- Job: the pressure shell of a 2 inch Y-pattern boiler drain valve, with its fixed seat.
- Datum: where the stem's axis crosses the pipe's axis. The stem leans 45° towards the outlet; heights run up the stem.
- Pipes: 2-11.5 NPT female ports, faces 90.4 mm (inlet) and 106.5 mm (outlet) from the datum. Spanners hold both ends.
- Disc: flat PTFE ring, 62 mm outside, face at 5 mm when shut. Its nut, 44 mm over corners, hangs below it.
- Disc holder: 69 mm across, lifts 42.3 mm. Its rim (63 mm inside) starts at 6 mm and must be free to sink 4 mm as the disc wears.
- Bonnet: spigot 69.85 mm, 4 mm deep; flange face at 124 mm.
- Union nut: 3 3/8-12 UN, foot at 106 mm, 104 mm over corners.
- Loads: 27.6 bar cold, 41 bar test, steam at 208 °C, 9.7 kN on the seat.
- Dirty water; open area 1,300 mm² or more.
- 3,000 a year.

The shape is a bent passage with a wall across it, so I sand cast it in phosphor bronze with one core and turn the working faces. Seat, chamber and neck are cut in one chucking to keep them in line.

- **Seat:** 48 mm bore, which the disc's nut clears by 2 mm a side. The raised land runs from 49 to 60 mm diameter, so 9.7 kN gives 10 MPa on the PTFE.
- **Trough:** the core leaves 71 mm diameter around the seat ring, down to 1 mm height, so the holder's rim can sink beside the ring.
- **Chamber:** 70 mm inside, 81 mm outside. At the trough the wall is 5 mm, and 41 bar gives 4.1 × 35.5 / 5 = 29 MPa.
- **Bowl:** the inlet swells below the seat to feed its far side.
- **Ends:** 71.5 mm hexagons. The outlet's edge stays about 5 mm below the union nut.
- **Crotch:** a web fills the corner between outlet and neck.
- **Arrow:** cast on the side to show the fitter the flow.

The part in build123d (millimetres):

```python
"""Body."""

import math
from functools import cache
from build123d import *

INCH = 25.4
NECK_D = 3.375 * INCH
RELIEF, EDGE, LEAD_IN = 0.5, 0.5, 1.5  # an inside relief over the major diameter, a broken edge, a thread's chamfer
PORT_D, PORT_PITCH, PORT_TAPER = 60.1, INCH / 11.5, 1 / 16  # 2-11.5 NPT to ASME B1.20.1, at the mouth
PORT_BORE = PORT_D - 2 * 0.8 * PORT_PITCH  # the standard's thread is 0.8 of a pitch high; crest and root taper alike
PORT_FEMALE = (PORT_BORE, PORT_D, 0.1, 60, PORT_PITCH)
LEAN, LENGTH, OUTLET_S = 45, 196.9, -106.5
INLET_S = OUTLET_S + LENGTH
END_AF, OUTLET_HEX, INLET_HEX, END_CHAMFER, END_RIDGE, END_BLEND = 71.5, 26, 31, 2.5, 0.5, 5
OUTLET_R, INLET_R, RUN_S = 31, 33.5, range(-88, 65, 8)
BOWL_R, BOWL_S, BOWL_DROP, BOWL_SWELL = 56, 15, 2.5, 0.15
CHAMBER_D, CHAMBER_FOOT_Z, CHAMBER_FOOT_R, BLEND = 81, -10, 14, 10
WEB_OUT, WEB_Z, WEB, WEB_BLEND = 49.5, 98.5, 45, 16
ARROW_S, ARROW_DROP, ARROW_HIGH = -56, 5, 2
ARROW = [(-13, 0), (-5, 4), (-5, 1.4), (4, 1.4), (7, 3.5), (13, 3.5), (11, 0)]
WALL, STOCK, CAST_R = 5, 2, 2  # cast wall, machining stock and smallest cast radius
CHAMBER_BORE, SEAT_BORE, SEAT_RING_D = 70, 48, 60
SEAT_UNDER_Z, FLOOR_Z, SEAT_Z = -5, 1, 5
RUNOUT_D, RUNOUT_Z = 71, 13  # the chamber is cored wider than its bore round the seat, so the holder follows a worn disc down
LINTEL_Z, LINTEL_R, THROAT_D, THROAT = 66, 12, 38, 16  # the chamber's wall ends in a blunt lip over the outlet
NECK_Z, NECK_TOP_Z, NECK_FLARE, LAND_D = 107, 124, 4, 73  # the bonnet seals on a narrow land
PORT_THREAD, PORT_DEPTH, PORT_CORE = 18, 22, 51
PORT_GROOVE_Z = -PORT_THREAD - PORT_PITCH / 2
SIN, COS = math.sin(math.radians(LEAN)), math.cos(math.radians(LEAN))
PIPE = Plane((0, 0, 0), x_dir=(COS, 0, SIN), z_dir=(SIN, 0, -COS))
INLET, OUTLET = PIPE.offset(INLET_S), PIPE.offset(OUTLET_S).reverse()
ENDS = [(INLET, INLET_HEX), (OUTLET, OUTLET_HEX)]


def corners(across_flats, sides=6):
    return across_flats / math.cos(math.pi / sides)


def section(*points):
    """Half of a round piece's section, through (diameter, height) corners and back along the axis."""
    with BuildSketch(Plane.XZ) as half:
        Polygon((0, points[0][1]), *[(d / 2, z) for d, z in points], (0, points[-1][1]), align=None)
    return half.sketch


def chamfered(across_flats, high, chamfer_high):
    """The turned outline that takes the corners off both ends of a hexagon."""
    face, over = across_flats - 1, corners(across_flats) + 0.2
    return [(face, 0), (over, chamfer_high), (over, high - chamfer_high), (face, high)]


def cut_helix(groove, z, low, high, taper=0, on=Plane.XY):
    """Cuts the whole turns of a groove that reach between two heights; one of them starts on +x at z. With a taper, its diameters hold at height 0."""
    mouth_d, root_d, tip, angle, pitch = groove
    deep = (mouth_d - root_d) / 2 + math.copysign(0.05, mouth_d - root_d)
    half = tip / 2 + abs(deep) * math.tan(math.radians(angle / 2))
    for k in range(math.floor((low - z) / pitch), math.ceil((high - z) / pitch)):
        start = z + k * pitch
        root = (root_d + start * taper) / 2
        with BuildPart(mode=Mode.PRIVATE) as turn:
            with BuildLine():
                Helix(pitch, pitch, root, cone_angle=math.degrees(math.atan(taper / 2)))
            with BuildSketch(Plane.XZ):
                Polygon((root, -tip / 2), (root + deep, -half), (root + deep, half), (root, tip / 2), align=None)
            sweep(is_frenet=True)
        add(on * Pos(0, 0, start) * turn.part, mode=Mode.SUBTRACT)


def run(wall):
    """The run from port to port, with the bowl swelling under it."""
    with BuildPart() as tube:
        for s in RUN_S:
            top = OUTLET_R + (INLET_R - OUTLET_R) * min(max(s / CHAMBER_D + 0.5, 0), 1) - wall
            deep = max(top, BOWL_DROP + math.sqrt(max((BOWL_R - wall) ** 2 - (s - BOWL_S) ** 2, 0)))
            with BuildSketch(PIPE.offset(s)), Locations(((top - deep) / 2, 0)):
                Ellipse((top + deep) / 2, top + BOWL_SWELL * (deep - top))
        loft()
    return tube.part


def pipe_end(length):
    """A spanner hexagon; its two flats across the parting line have draft."""
    flat, corner = END_AF / 2, corners(END_AF) / 2
    half = [(flat + END_RIDGE, 0), (flat, corner / 2), (0, corner), (-flat, corner / 2)]
    with BuildPart() as end:
        with BuildSketch() as flats:
            Polygon(*half, *[(-x, -y) for x, y in half], align=None)
            fillet(flats.vertices().filter_by(lambda v: abs(v.Y) > 1), CAST_R)
        extrude(amount=length)
        revolve(section(*chamfered(END_AF, length, END_CHAMFER)), mode=Mode.INTERSECT)
        revolve(section((END_AF - 2, 0), (END_AF - 2 - 2 * END_BLEND, -END_BLEND)))
    return end.part


def web():
    """Fills the crotch between the outlet and the neck, and blends into the chamber at both sides."""
    with BuildPart() as fill:
        with BuildSketch() as plan:
            Circle(CHAMBER_D / 2 - EDGE / 2)
            Rectangle(LENGTH, corners(END_AF) / 2 + 2, align=(Align.MAX, Align.CENTER))
            fillet(plan.vertices().group_by(Axis.X)[1], WEB_BLEND)
        extrude(amount=NECK_Z)
        with BuildSketch(Plane.XZ):
            Polygon((-WEB_OUT, WEB_Z), (-WEB_OUT, WEB_Z - WEB), (0, WEB_Z - WEB), (0, WEB_Z), align=None)
        extrude(amount=CHAMBER_D / 2, both=True, taper=1.5, mode=Mode.INTERSECT)
    return fill.part


NECK = [(LAND_D, NECK_TOP_Z), (NECK_D - 2 * LEAD_IN, NECK_TOP_Z - EDGE), (NECK_D, NECK_TOP_Z - EDGE - LEAD_IN), (NECK_D, NECK_Z)]
CHAMBER = [(CHAMBER_BORE + 2 * EDGE, NECK_TOP_Z), (CHAMBER_BORE, NECK_TOP_Z - EDGE), (CHAMBER_BORE, SEAT_Z),
           (SEAT_BORE + 2 * EDGE, SEAT_Z), (SEAT_BORE, SEAT_Z - EDGE), (SEAT_BORE, SEAT_UNDER_Z)]
PORT_RELIEF_D = PORT_D - PORT_THREAD * PORT_TAPER + RELIEF
PORT = [(PORT_D + 2 * EDGE, 0), *[(PORT_BORE - deep * PORT_TAPER, -deep) for deep in (PORT_PITCH, PORT_THREAD)]]


@cache
def body_outside():
    with BuildPart() as body:
        revolve(section(*NECK, (CHAMBER_D, NECK_Z - NECK_FLARE), (CHAMBER_D, CHAMBER_FOOT_Z)))
        fillet(body.edges().sort_by(Axis.Z)[0], CHAMBER_FOOT_R)
        add(run(0))
        fillet(body.edges(Select.NEW), BLEND)
        for port, length in ENDS:
            with Locations(port.offset(-length)):
                add(pipe_end(length))
        add(web())
        # Flow arrow
        with BuildSketch(Plane(PIPE.from_local_coords((-ARROW_DROP, OUTLET_R - ARROW_HIGH, ARROW_S)), x_dir=PIPE.z_dir, z_dir=(0, -1, 0))):
            Polygon(*[(u, -v) for u, v in ARROW], *ARROW[-2:0:-1], align=None)
        extrude(amount=2 * ARROW_HIGH, taper=5)
    return body.part


@cache
def body_passages():
    # The cored room: two passages, with the seat wall and its raised ring between them
    cored, cored_seat, ring_top = CHAMBER_BORE - 2 * STOCK, SEAT_BORE - 2 * STOCK, SEAT_Z + STOCK
    with BuildPart() as chamber:
        revolve(section((RUNOUT_D, FLOOR_Z), (RUNOUT_D, ring_top), (cored, RUNOUT_Z), (cored, NECK_TOP_Z)))
        fillet(chamber.edges().sort_by(Axis.Z)[0], CAST_R)
    with BuildPart() as room:
        add(run(WALL))
        revolve(section((LENGTH, SEAT_UNDER_Z), (LENGTH, FLOOR_Z)), mode=Mode.SUBTRACT)
        fillet(room.edges(Select.NEW), 3 * CAST_R)
        revolve(section((LENGTH, LINTEL_Z), (LENGTH, NECK_TOP_Z)), mode=Mode.SUBTRACT)
        fillet(room.edges(Select.NEW).sort_by(Axis.X)[-1], LINTEL_R)
        add(chamber.part)
        revolve(section((SEAT_RING_D + EDGE, FLOOR_Z), (SEAT_RING_D - EDGE / 2, ring_top)), mode=Mode.SUBTRACT)
        fillet(room.edges(Select.LAST).filter_by(lambda e: e.is_closed).sort_by(Axis.Z)[0], CAST_R)
        revolve(section((cored_seat, SEAT_UNDER_Z), (cored_seat, ring_top)))
    return room.part


def port_core(length):
    floor = STOCK - length
    with BuildPart() as core:
        revolve(section((THROAT_D, floor - THROAT), (THROAT_D, floor), (PORT_CORE, floor), (PORT_CORE, 0)))
        fillet(core.edges().filter_by_position(Axis.Z, floor - 0.1, floor + 0.1), CAST_R + 1)
    return core.part


with BuildPart() as body:
    add(body_outside())
    add(body_passages(), mode=Mode.SUBTRACT)
    revolve(section(*CHAMBER), mode=Mode.SUBTRACT)
    for port, length in ENDS:
        add(port * port_core(length), mode=Mode.SUBTRACT)
        revolve(port * section(*PORT, (PORT_RELIEF_D, -PORT_THREAD), (PORT_RELIEF_D, -PORT_DEPTH)), Axis(port.origin, port.z_dir), mode=Mode.SUBTRACT)
        cut_helix(PORT_FEMALE, PORT_GROOVE_Z, PORT_GROOVE_Z, PORT_PITCH / 2, PORT_TAPER, Plane(port.origin, x_dir=(0, -1, 0), z_dir=port.z_dir))

result = body.part
```
